The middle body of a servo motor holds the wound stator, sheds its heat to still air and joins two end shields; 20,000 are needed a year. From its front face, the shields stand 112.5 mm apart and enter with registers of 123.98 mm (front) and 119.98 mm (rear), each 5.5 mm long, held by M6 screws at x 57, y 37 mm and the three quarter turns from there, up to 16 mm deep; the steel stator stack, 122.2 ± 0.055 mm across, lies from 13 to 63 mm and reacts 14.3 N m. The body stays within a 130 mm square, leaves four M8 bolt heads on the diagonals of a 145 mm circle free, and on one side takes a sealed 43 x 52 mm box centred at 57 mm, over an opening for leads at 69.5 mm, and behind it a sealed 32 x 22 mm cover centred at 94.6 mm, over an opening for a plug at 93.5 mm. Four M3 screws, 25 mm apart lengthwise and 46.6 mm across, hold the box, and five M2 screws the cover; inside the box an M4 screw at 60 mm earths the body, and an M3 set screw at 44 mm enters a notch in the stack.

Apart from what is machined the section never changes, so I extrude it in 6063-T6 and saw it to length. A cross with 86 mm arms carries the M6 threads in its corners. Between the arms the body is relieved to a 64.8 mm radius, 7.7 mm from the bolt centres, and an M8 socket head needs 6.5 mm.

The bore steps from 124 to 122 to 120 mm, so the heated body accepts the stack from the front and stops it on a shoulder at 63 mm. The 0.2 mm interference shrinks by 0.0014 mm/K as aluminium outgrows steel. Apart from screw holes, the wall over the stack is at least 3.4 mm.

Sixteen lengthwise grooves, 3.6 mm deep, add cooling surface and come free with the die. The box's seat is milled 0.4 mm into the face, which gives its gasket a flat floor. The M6 threads run 18 mm deep at both ends.

The part in FreeCAD (millimetres):

```python
"""Housing. z = 0 is its front face; names that end in _AT count from the motor's mounting face, 18 mm ahead of it."""

import math
import FreeCAD as App
import Part
from FreeCAD import Vector

FRAME = 130
HOUSING_AT = 18
REAR_SHIELD_AT = 130.5
BOX_AT = 75
GASKET_SQUEEZED = 0.4
PITCH = {2: 0.4, 3: 0.5, 4: 0.7, 6: 1}
ARM_W, ARM_CORNER_R, RELIEF_D, RELIEF_CORNER_R = 86, 3.5, 130, 1.5
GROOVES, GROOVE_W, GROOVE_FLOOR, GROOVE_DEPTH = (28.6, 33.9), 4.2, 1.4, 3.6  # their middles, from the middle of each face; their flanks lean
HOUSING_L = REAR_SHIELD_AT - HOUSING_AT
BODY_SCREW = (57, 37)  # M6; the other three follow at quarter turns
BODY_THREAD = 18
FRONT_BORE_D, STATOR_SEAT_D, REAR_BORE_D = 124, 122, 120
REGISTER_H = 5.5
SEAT_DEPTH = GASKET_SQUEEZED  # milled seat of the box gasket
WINDOW_AT, WINDOW = 87.5, (12, 20)  # for the phase leads
BRAKE_WINDOW_AT, BRAKE_WINDOW = 111.5, (19, 8)  # over the brake's plug; its leads stay inside the wall, so the gasket is backed all round both windows
BOX_FOOT = (43, 52, 5)
BOX_SCREWS = (25, 46.6)
LEAD_COVER = (32, 22, 1.5)
LEAD_COVER_SCREWS = [(x, y) for x in (-12.4, 4.5) for y in (-7.5, 7.5)] + [(12.4, 0)]  # the front pair lies behind the box
LEAD_COVER_THREAD, LEAD_COVER_DRILL = 3.2, 3.8  # blind, so that no water passes the gasket
LEAD_COVER_AT = BOX_AT + BOX_FOOT[0] / 2 + LEAD_COVER[0] / 2 + 0.1
EARTH_SCREW, STATOR_SCREW = (3, 12.8), (-13, 0)  # from the middle of the box
STACK_AT = 31
STACK_L = 50


def slope(degrees):
    return math.tan(math.radians(degrees))


def grid(length, width):
    return [(x * length / 2, y * width / 2) for x, y in ((-1, -1), (1, -1), (1, 1), (-1, 1))]


def quarters(x, y):
    return [(x, y), (-y, x), (-x, -y), (y, -x)]


BODY_SCREWS = quarters(*BODY_SCREW)


def line(start, end):
    return Part.LineSegment(start, end).toShape()


def arc(start, middle, end):
    return Part.Arc(start, middle, end).toShape()


def rounded_polygon(corners):
    """A third number rounds its corner."""
    points = [Vector(corner[0], corner[1], 0) for corner in corners]
    count = len(points)
    bends = []
    for i, (x, y, *radius) in enumerate(corners):
        point = points[i]
        if any(radius):
            r = radius[0]
            before = (points[i - 1] - point).normalize()
            after = (points[(i + 1) % count] - point).normalize()
            half = before.getAngle(after) / 2
            reach = r / math.tan(half)
            middle = point + (before + after).normalize() * (r / math.sin(half) - r)
            bends.append((point + before * reach, middle, point + after * reach))
        else:
            bends.append((point,))
    edges = []
    for i, bend in enumerate(bends):
        if len(bend) == 3:
            edges.append(arc(*bend))
        edges.append(line(bend[-1], bends[(i + 1) % count][0]))
    return Part.Face(Part.Wire(edges))


def holes(places, d, depth, plane, point=False):
    """Holes sunk from a plane against its normal; point: they end in the drill's point."""
    hole = Part.makeCylinder(d / 2, depth, Vector(0, 0, -depth))
    if point:
        point_h = d / 2 * slope(20)
        hole = hole.fuse(Part.makeCone(0, d / 2, point_h, Vector(0, 0, -depth - point_h)))
    return [hole.transformed((plane * App.Placement(Vector(x, y, 0), App.Rotation())).toMatrix()) for x, y in places]


def tap_drill_depth(size, thread):
    return thread + 3 * PITCH[size]


def tapped(places, size, thread, plane):
    """Blind tapped holes: the thread at its major diameter, and the tap drill's hole below it."""
    return holes(places, size, thread, plane) + holes(places, size - PITCH[size], tap_drill_depth(size, thread), plane, point=True)


def pocket(at, length, width, r, depth, plane):
    """A rectangular pocket sunk from a plane, its middle at x = at."""
    outline = rounded_polygon([(at + x, y, r) for x, y in grid(length, width)])
    return outline.translated(Vector(0, 0, -depth)).extrude(Vector(0, 0, depth)).transformed(plane.toMatrix())


def from_rear(z):
    return App.Placement(Vector(0, 0, z), App.Rotation())


def from_front(z):
    """Seen from the front: x stays, y turns over."""
    return App.Placement(Vector(0, 0, z), App.Rotation(Vector(1, 0, 0), 180))


def turned_over(places):
    return [(x, -y) for x, y in places]


def cross_outline():
    """The section that shields and housing share."""
    end, side, r = FRAME / 2, ARM_W / 2, ARM_CORNER_R
    relief_r = RELIEF_D / 2 - 0.2
    diagonal = math.sqrt(0.5)

    # the fillet between the arm's side and the relief
    centre_y = side + RELIEF_CORNER_R
    centre_x = math.sqrt((relief_r + RELIEF_CORNER_R) ** 2 - centre_y ** 2)
    centre = Vector(centre_x, centre_y, 0)
    on_side = Vector(centre_x, side, 0)
    on_relief = centre * (relief_r / (relief_r + RELIEF_CORNER_R))
    between = centre + ((on_side - centre) + (on_relief - centre)).normalize() * RELIEF_CORNER_R

    def swapped(p):
        return Vector(p.y, p.x, 0)

    corner = (Vector(end, side - r, 0),
              Vector(end - r + r * diagonal, side - r + r * diagonal, 0),
              Vector(end - r, side, 0))
    quarter = [
        line(Vector(end, r - side, 0), corner[0]),
        arc(*corner),
        line(corner[2], on_side),
        arc(on_side, between, on_relief),
        arc(on_relief, Vector(relief_r * diagonal, relief_r * diagonal, 0), swapped(on_relief)),
        arc(swapped(on_relief), swapped(between), swapped(on_side)),
        line(swapped(on_side), swapped(corner[2])),
        arc(*[swapped(p) for p in corner[::-1]]),
    ]
    edges = [edge.rotated(Vector(0, 0, 0), Vector(0, 0, 1), turn) for turn in range(0, 360, 90) for edge in quarter]
    return Part.Face(Part.Wire(edges))


def housing_outline():
    """The extruded section: each face has two pairs of cooling grooves."""
    flank = [(1, GROOVE_W / 2, 0), (0, GROOVE_W / 2, 0), (-GROOVE_DEPTH, GROOVE_FLOOR / 2, 0.5)]
    groove = rounded_polygon([*flank, *[(x, -y, r) for x, y, r in flank[::-1]]])
    grooves = []
    for turn in range(0, 360, 90):
        for at in GROOVES:
            for side in (-1, 1):
                grooves.append(groove.translated(Vector(FRAME / 2, side * at, 0)).rotated(Vector(0, 0, 0), Vector(0, 0, 1), turn))
    return cross_outline().cut(grooves).Faces[0]


STATOR_STOP = STACK_AT + STACK_L - HOUSING_AT
HOUSING_BORE = [(FRONT_BORE_D / 2 + 0.4, 0), (FRONT_BORE_D / 2, 1.1), (FRONT_BORE_D / 2, REGISTER_H + 0.5), (STATOR_SEAT_D / 2, REGISTER_H + 3), (STATOR_SEAT_D / 2, STATOR_STOP),
                (REAR_BORE_D / 2, STATOR_STOP), (REAR_BORE_D / 2, HOUSING_L - 1.1), (REAR_BORE_D / 2 + 0.4, HOUSING_L)]
STATOR_RELIEF = (STATOR_SEAT_D / 2 + 0.2, STATOR_STOP - 1, STATOR_STOP)  # root radius, from, to
SEAT = App.Placement(Vector(0, FRAME / 2, BOX_AT - HOUSING_AT), App.Rotation(Vector(0, 0, 1), Vector(1, 0, 0), Vector(0, 1, 0), "ZXY"))
SEAT_L, SEAT_FROM = 46.5, -23.5
TAIL_SEAT_W, TAIL_SEAT_TO = 24, LEAD_COVER_AT + LEAD_COVER[0] / 2 + 0.5 - BOX_AT
WINDOW_R, SEAT_CORNER_R, BOX_THREAD = 3.5, 3, 5
LEAD_COVER_HOLES = [(LEAD_COVER_AT - BOX_AT + x, y) for x, y in LEAD_COVER_SCREWS]

seat_w, floor = 2 * GROOVES[0], SEAT * App.Placement(Vector(0, 0, -SEAT_DEPTH), App.Rotation())

housing = housing_outline().extrude(Vector(0, 0, HOUSING_L))
bore = [Vector(r, 0, z) for r, z in [(0, 0), *HOUSING_BORE, (0, HOUSING_L), (0, 0)]]
housing = housing.cut(Part.Face(Part.makePolygon(bore)).revolve(Vector(0, 0, 0), Vector(0, 0, 1), 360))
relief_r, relief_from, relief_to = STATOR_RELIEF
housing = housing.cut(Part.makeCylinder(relief_r, relief_to - relief_from, Vector(0, 0, relief_from))).removeSplitter()

housing = housing.cut(holes(BODY_SCREWS, 6 - PITCH[6], HOUSING_L, from_rear(HOUSING_L)))
housing = housing.cut(holes(BODY_SCREWS, 6, BODY_THREAD, from_rear(HOUSING_L)))
housing = housing.cut(holes(turned_over(BODY_SCREWS), 6, BODY_THREAD, from_front(0)))

seat = pocket(SEAT_FROM + SEAT_L / 2, SEAT_L, seat_w, 0, SEAT_DEPTH, SEAT)
tail_seat = pocket(TAIL_SEAT_TO / 2, TAIL_SEAT_TO, TAIL_SEAT_W, SEAT_CORNER_R, SEAT_DEPTH, SEAT)
housing = housing.cut(seat.fuse(tail_seat).removeSplitter())
housing = housing.cut([pocket(WINDOW_AT - BOX_AT, *WINDOW, WINDOW_R, 8, SEAT),
                       pocket(BRAKE_WINDOW_AT - BOX_AT, *BRAKE_WINDOW, WINDOW_R, 8, SEAT)])

housing = housing.cut(tapped(grid(*BOX_SCREWS), 3, BOX_THREAD, floor))
housing = housing.cut(holes(LEAD_COVER_HOLES, 2, LEAD_COVER_THREAD, floor) + holes(LEAD_COVER_HOLES, 2 - PITCH[2], LEAD_COVER_DRILL, floor))
housing = housing.cut(holes([EARTH_SCREW], 4, 8, floor) + holes([STATOR_SCREW], 3, 8, floor))

result = housing
Part.show(result)
```
